Two latches hold the lid of an outdoor 500 V DC box down on its foam seal, so 40,000 are needed a year; each swings on a 3 mm steel pin, ridged to 3.2 mm over its middle 13 mm, which turns freely in two lid lugs at least 26.4 mm apart. Measured from the pin's axis with the lid shut, the lid's edge lies 5 mm inward and its front face there 1 mm forward; the base's skirt is about 2 mm thick, has its inner face 7.2 mm inward and ends 14.5 mm back; behind it the box's side wall stands 9.6 mm inward. The latch must draw the lid down to that position, stay shut under the foam's springback, stop when swung 90° open, and need no tool and no more than 50 N from a finger, in sun and rain from −25 to 40 °C.

A finger has to both shut and free this latch, so it is a plain hook with a small barb. The hook's floor sits 14.5 mm from the pin and pulls on the skirt's edge. Behind the skirt a barb rises 1 mm. Its holding flank leans 45°, so a pull on the lip slides it off; a square flank would lock. The lip runs 5 mm past the skirt's edge to give the finger a hold. I estimate 33 to 45 N to shut it, near the limit and to be tested.

A nose rests on the lid's edge when the latch is shut, and a heel meets the lid's front at 90°.

It is injection-moulded in flame-retardant, UV-stabilised PC, in a mould parted across the pin. Hook and barb then lie in the outline and need no slide. Draft narrows the pin hole from 3.27 mm at the ends to 3.0 mm in the middle, where the pin's ridges bite.

The model, in build123d:

```python
"""Latch. Drawn about its pin: heel, nose, arm, finger lip, and a hook that draws the lid down and snaps behind the base's skirt."""

from math import radians, tan
from build123d import *

LOW_DRAFT = 0.6
SKIRT = 8
SKIRT_T = 2.2
LATCH = (88, 6.5)
LATCH_L = 26
LEDGE = 83
PIN_D = 3
LATCH_BARB = 1  # its holding flank leans 45 deg, so that a finger draws it off the skirt
CUT = Mode.SUBTRACT


def disc(d, at=((0, 0),)):
    with BuildSketch() as s, Locations(*at):
        Circle(d / 2)
    return s.sketch


def pull(sketch, start, end, draft=0, mode=Mode.ADD, plane=Plane.XY):
    """Extrudes a sketch from start to end along the plane's normal, narrowing by the draft."""
    with BuildPart() as prism:
        for face in sketch.faces():
            extrude(face if face.normal_at().Z > 0 else -face, abs(end - start), taper=draft)
    solid = prism.part if end > start else prism.part.mirror(Plane.XY)
    add(plane.offset(start).location * solid, mode=mode)


def pull_both(sketch, half, plane=Plane.XY):
    for end in (half, -half):
        pull(sketch, 0, end, LOW_DRAFT, plane=plane)


ledge, grip, back = LEDGE - LATCH[0], -SKIRT - LATCH[1], 3.6
tip, crest = ledge - SKIRT_T, grip + LATCH_BARB
with BuildPart() as p:
    with BuildSketch() as side:
        with BuildLine():
            outer = FilletPolyline((1, 5.5), (back, 5.5), (back, -5), (1.5, grip - 5), (-0.8, grip - 5), (-0.8, grip - 2.6), (tip - 1, grip - 2.6),
                                   radius=(1.2, 20, 0.8, 0.8, 1))  # lip and barb
            barb = Polyline(outer @ 1, (tip - 2.2, grip - 0.5), (tip - 2.2, crest - 0.3), (tip - 1.5, crest), (tip - LATCH_BARB, crest), (tip, grip))
            inner = FilletPolyline(barb @ 1, (-0.5, grip), (1, -4.5), (ledge, -4.5), radius=1.5)
            Polyline(inner @ 1, (ledge, -2.5), (-3, -1), (1, 0), outer @ 0)
        make_face()
        Circle(3.4)
    pull_both(side.sketch, LATCH_L / 2)
    for end in (LATCH_L / 2, -LATCH_L / 2):  # tightest in the middle, on the pin's ridges
        pull(disc(PIN_D + LATCH_L * tan(radians(LOW_DRAFT))), end, 0, LOW_DRAFT, CUT)

result = p.part
```
